- Reduction gear for a toy car's wheel drive. Each drive has two in a row, and one design must fit both places.
- Datum: the housing's middle, along the axle. Both turn on fixed 2 mm steel pins, 10.8 mm apart.
- First gear: room from 13.9 to 25.0 mm. A 10-tooth motor pinion, module 0.6, shift +0.4, runs 10.8 mm away, from 15.2 to 20.7.
- Second gear: room from 19.1 to 30.1 mm. It is driven by the first, and drives a 26-tooth wheel, module 0.6, shift -0.4, on the first gear's axis, from 25.6 to 29.0.
- Up to 5,800 rpm, both ways, with sudden stops. Worst steady tooth load 4 N.
- 1,600,000 a year.

The second place is the first one moved outward by 5.2 mm, so a single shape can do both jobs. The centre distance fixes the teeth: 26 against the pinion, 10 toward the next wheel, a ratio of 2.6.

From one end it has a plain hub of 2.1 mm, the large wheel of 3 mm and the small one of 5.5 mm. That is 10.6 mm in rooms of 11.0 and 11.1. The hub spaces the large wheel off the wall and into line with its driver, so no washers are needed.

At 4 N the small teeth see about 4 / (3 × 0.6 × 0.3) = 7 MPa. The rest of acetal's strength is there for knocks and sudden reversals. The 2.15 mm bore runs directly on the pin, with 1.4 mm of wall under the small teeth.

The model, in build123d:

```python
"""Drive gear. z = 0 is the large wheel's face on the hub's side, 16.2 mm from the housing's middle in the first place and 21.4 in the second; +z points outward."""

import math
from build123d import *

BOSS_D = 4.6
PIN_BORE_D = 2.25
PINION_TEETH, SHIFT, BACKLASH = 10, 0.4, 0.16  # profile shift of every pinion, taken off its wheel; backlash in modules
DRIVE_MODULE, DRIVE_TEETH = 0.6, 26
DRIVE_HUB_L, DRIVE_FACE, DRIVE_SMALL_L = 2.1, 3, 5.5
HIGH = (Align.CENTER, Align.CENTER, Align.MAX)


def sin(a):
    return math.sin(math.radians(a))


def cos(a):
    return math.cos(math.radians(a))


def tan(a):
    return math.tan(math.radians(a))


def flat(points, plane=Plane.XY):
    """A face through corners given in a plane."""
    return Face(Wire.make_polygon([plane.from_local_coords(p) for p in points]))


def turned(profile, x=0.0, y=0.0):
    """A profile of (radius, z), revolved about an upright axis."""
    return Solid.revolve(flat(profile, Plane.XZ), 360, Axis.Z).translate((x, y, 0))


def teeth(module, count):
    """A 20 degree involute wheel with a tooth on +x. Pinions are shifted out and their wheels in."""
    shift = SHIFT if count == PINION_TEETH else -SHIFT
    pitch = module * count / 2
    base, root, tip = pitch * cos(20), pitch + module * (shift - 1.25), pitch + module * (shift + (0.85 if shift > 0 else 1))
    involute = lambda r: math.sqrt((r / base) ** 2 - 1) - math.acos(base / r)
    half = lambda r: math.degrees(module * (math.pi / 2 + 2 * shift * tan(20) - BACKLASH * (0.25 if shift > 0 else 0.75)) / (2 * pitch) + involute(pitch) - involute(max(r, base)))
    start, edges = max(root, base), []
    for k in range(count):
        at = lambda r, side, k=k: Vector(r * cos(360 * k / count + side * half(r)), r * sin(360 * k / count + side * half(r)))
        for side in (-1, 1):
            edges.append(Edge.make_three_point_arc(at(start, side), at((start + tip) / 2, side), at(tip, side)))
            if start > root:
                edges.append(Edge.make_line(at(root, side), at(start, side)))
        edges += [Edge.make_line(at(tip, -1), at(tip, 1)), Edge.make_line(at(root, 1), at(root, -1, k + 1))]
    return Face(Wire(edges))


def through_bore(d, z0, z1):
    """A bore with a lead-in at both ends."""
    return turned([(0, z0), (d / 2 + 0.2, z0), (d / 2, z0 + 0.2), (d / 2, z1 - 0.2), (d / 2 + 0.2, z1), (0, z1)])


module = DRIVE_MODULE
count = DRIVE_TEETH
face = DRIVE_FACE
small_module = DRIVE_MODULE
small_l = DRIVE_SMALL_L
hub_l = DRIVE_HUB_L

with BuildPart() as gear:
    extrude(teeth(module, count), face, (0, 0, 1))
    extrude(teeth(small_module, PINION_TEETH).translate((0, 0, face)), small_l, (0, 0, 1))
    if hub_l:
        Cylinder(BOSS_D / 2 - 0.1, hub_l, align=HIGH)
    add(through_bore(PIN_BORE_D - 0.1, -hub_l, face + small_l), mode=Mode.SUBTRACT)

result = gear.part
```
